Design the seal between a camera head's housing and the flat covers on its two open ends.

- Housing: rectangular aluminium tube, 114.3 x 120.65 mm outside, outer corners of 7 mm radius, wall 6.35 mm, ends sawn.
- Cover: aluminium sheet 2.28 mm thick, with the same outline.
- Screws: four M3, at ±53.8 mm across and ±46 mm up from the middle. They are at the sides only; nothing holds the long top and bottom edges down.
- The seal must keep out dust and drips, indoors at 0 to 40 °C, and must not show beyond the outline.
- The cover comes off at service.
- Volume: 240 a year.

Thin sheet held by four screws can't press hard along its top and bottom edges, and the sawn ends aren't perfectly flat. The seal therefore has to be soft. Closed-cell foam, 1.5 mm thick, follows both surfaces and is squeezed to 1 mm when fitted.

It is one frame without joints, laser-cut to the tube's outline, so no tool is needed for 240 a year. The frame is 9 mm wide, against a wall of 6.35 mm. The extra 2.65 mm hangs inside, where nobody sees it, and leaves almost 4 mm of foam between each screw hole and the inner edge; a frame as narrow as the wall would leave only 1.3 mm. The 3.4 mm holes let the screws keep the frame in place while the cover is offered up. The inner corners are rounded to 3 mm.

The model, in build123d:

```python
"""Cover gasket."""

from build123d import *

CLEAR = {2: 2.4, 3: 3.4, 4: 4.5, 5: 5.5, 6: 6.6, 8: 9}  # clearance holes
HOUSING_W = 114.3
HOUSING_H = 120.65
HOUSING_R = 7
HOUSING_SCREWS = [(y, z) for y in (-53.8, 53.8) for z in (-46, 46)]
COVER_GASKET = (1.5, 1, 9)
length = HOUSING_W
width = HOUSING_H
corners = (HOUSING_R, 3)
screws = HOUSING_SCREWS
sizes = COVER_GASKET

thickness, _, rim = sizes
with BuildPart() as frame:
    with BuildSketch():
        RectangleRounded(length, width, corners[0])
        RectangleRounded(length - 2 * rim, width - 2 * rim, corners[1], mode=Mode.SUBTRACT)
        with Locations(*screws):
            Circle(CLEAR[3] / 2, mode=Mode.SUBTRACT)
    extrude(amount=thickness)

result = frame.part
```
